Steering surfaces like this one turn up to 30° each way in the 33 m/s exhaust of a 130 mm duct, where four stand at 90° with their shafts radial, and each should give about 1.5 N at full angle. It starts at radius 61.8 and fits a root piece there: a block 7 long, from 5 above to 16.5 below the shaft, and a half-thickness lap on one side of the mid-plane that reaches 19 from the outer end, between 4 and 16.5 below the shaft, crossed by an M2 screw 13 from that end and 10 below the shaft. The servo holds 57 N mm continuously, a propeller turns 53 mm above the shaft, and the screw is driven from the side; the yearly need is four.

Air at 33 m/s has a dynamic pressure of about 650 Pa. On 41 mm of span and 55.5 mm of chord, at a lift coefficient of 1, that gives the 1.5 N asked for.

The shaft lies 16.5 mm behind the nose. If the load moves back to half chord when the vane stalls, its arm is 11.3 mm and the torque 17 N mm, under a third of what the servo holds.

At 30° the tail swings 19.5 mm sideways, toward neighbours that begin 20.8 mm from the axis. With square corners less than 2 mm would remain, so the inner tail corner is cut by 6.3 x 9 mm.

The section is 8.4 mm thick, which leaves room for the root's lap, with 0.2 mm of play and a seat for the screw head. PETG filament is enough at this load. Printed on its inner end, every layer follows the aerofoil, and a light infill keeps the moving mass low.

The part in CadQuery (millimetres):

```python
"""Vane. It goes on its root from the side and butts against it; the driver reaches its screw from the side, through an opening in the duct's wall."""

from math import cos, pi, sqrt
import cadquery as cq

M2_CLEAR = 2.3
PUSH = 0.2
SPAN = 41
CHORD = 55.5
NOSE = 16.5
VANE_T = 8.4
TAIL_T = 0.9
VANE_CUT = (6.3, 9)
ROOT_L, ROOT_Z, LAP_L, LAP_TOP = 7, (-16.5, 5), 19, -4  # the vane's root is a piece of its own that passes the servo's opening in the duct's wall, so that a straight driver reaches every screw
LAP_SCREW = (-13, -10)
LAP_HEAD_Y = 2.1
M2_HEAD_ROOM = 4.4


def aerofoil(chord, thickness, tail, camber=0):
    """A NACA four-digit section with a blunt tail; its nose is at the origin, its tail toward -x."""
    stations = [(1 - cos(pi * k / 12)) / 2 for k in range(13)]
    half = [5 * (thickness - 0.3 * tail) * (0.2969 * sqrt(u) - 0.126 * u - 0.3516 * u**2 + 0.2843 * u**3 - 0.1036 * u**4) + tail * u / 2 for u in stations]
    upper, lower = ([(-u * chord, 4 * camber * chord * u * (1 - u) + side * h) for u, h in zip(stations, half)] for side in (1, -1))
    return upper[::-1] + lower[1:]


def vane_blank():
    """The whole vane: its root face is at x = 0, its shaft on the x axis."""
    blank = (
        cq.Workplane(cq.Plane(origin=(0, 0, NOSE), xDir=(0, 0, 1), normal=(-1, 0, 0)))
        .spline(aerofoil(CHORD, VANE_T, TAIL_T))
        .close()
        .extrude(SPAN)
    )
    corner = (
        cq.Workplane("XZ", origin=(-SPAN, 0, NOSE - CHORD))
        .polyline([(0, 0), (VANE_CUT[0], 0), (0, VANE_CUT[1])])
        .close()
        .extrude(VANE_T, both=True)
    )
    screw = lap_screw_place(0).circle(M2_CLEAR / 2).extrude(VANE_T, both=True)
    return blank.cut(corner).cut(screw)


def vane_root_room(play=0):
    """What of the vane is its root: a block round the horn, and a lap of half the thickness."""
    low, high = ROOT_Z
    block = cq.Workplane(origin=(-ROOT_L, 0, low - play)).box(
        ROOT_L, 2 * VANE_T, high - low + 2 * play, centered=(False, True, False)
    )
    lap = cq.Workplane(origin=(-LAP_L - play, -VANE_T, low - play)).box(
        LAP_L + play, VANE_T, LAP_TOP - low + 2 * play, centered=False
    )
    return block.union(lap)


def lap_screw_place(y):
    """On a vane's cross screw, looking out toward +y."""
    return cq.Workplane("ZX", origin=(LAP_SCREW[0], y, LAP_SCREW[1]))


vane = (
    vane_blank()
    .cut(vane_root_room(PUSH))
    .cut(lap_screw_place(LAP_HEAD_Y).circle(M2_HEAD_ROOM / 2).extrude(VANE_T))
)

result = vane
```
